- The inner member of a telescopic drive shaft that turns a robot's tool.
- Datum: the shoulder of the plug at its lower end.
- The yoke's shoulder at the upper end lies 750.4 mm above. The spigots of both end pieces are turned to suit this part.
- A loose plastic bush with a 20.25 mm bore slides along most of its length.
- Torque: 12 Nm at peak, reversing. It may twist by 1° at most under that.
- The shaft turns at up to 600 rpm and leans up to 42°, so weight counts.
- Neutral cleaner and water every day.
- 120 a year.

Stiffness in twist sets the wall, not strength. The bush asks for 20 mm outside. With a 1.5 mm wall the tube twists by 12,000 × 750 / (77,000 × 7,510) = 0.0156 rad, or 0.9°. A 1 mm wall would give 1.2°, over the limit. A thicker wall would only add weight to a shaft that swings with every pick. The stress is low, 12,000 / 751 = 16 MPa.

Drawn 304 tube comes in 20 × 1.5 mm, is smooth enough for a loose plastic bush and stands the washing without a coating. It is therefore only sawn to 750.4 mm. The ends stay plain and square, ready to be welded to the two end pieces. Those welds must be dressed flush where the bush has to pass.

The part in build123d (millimetres):

```python
"""Centre tube."""

import math
from build123d import *

SHOULDER_R, SHOULDER_DROP = 310, 86
UPPER_ARM = 490
ROD = 1300
WRIST_R = 55
PLATFORM_Z = 32  # its balls over the face of the tool flange
SHOULDER_Z = PLATFORM_Z + math.sqrt(ROD**2 - (SHOULDER_R + UPPER_ARM - WRIST_R) ** 2)
TOP = SHOULDER_Z + SHOULDER_DROP
FOOT_H = 34
BUFFER_H = 6
CENTRE_D = 20
CENTRE_WALL = 1.5
RETRACT = 200
CENTRE_PLUG = 26
YOKE_L = 30
UPPER_JOINT_Z, LOWER_JOINT_RISE = TOP - 58, 17
LOWER_JOINT_Z = PLATFORM_Z + LOWER_JOINT_RISE
FOOT_Z = LOWER_JOINT_Z + YOKE_L
GUIDE_Z = FOOT_Z + FOOT_H + BUFFER_H + RETRACT
CENTRE_L = UPPER_JOINT_Z - YOKE_L - GUIDE_Z - CENTRE_PLUG


def outline(corners, plane=Plane.XZ):
    """A closed sketch through corners (a, b). A third number chamfers that corner, or rounds it if negative."""
    with BuildSketch(plane) as sketch:
        Polygon(*[c[:2] for c in corners], align=None)
        for a, b, size in (c for c in corners if len(c) > 2):
            corner = sketch.vertices().sort_by_distance((a, b, 0))[0]
            chamfer(corner, size) if size > 0 else fillet(corner, -size)
    return sketch.sketch


def ring_section(bore, d, z0, z1, edge=0):
    corner = (edge,) if edge else ()
    return outline([(bore / 2, z0), (d / 2, z0, *corner), (d / 2, z1, *corner), (bore / 2, z1)])


bore = CENTRE_D - 2 * CENTRE_WALL
d = CENTRE_D
length = CENTRE_L
edge = 0

with BuildPart() as ring:
    revolve(ring_section(bore, d, 0, length, edge), Axis.Z)

result = ring.part
```
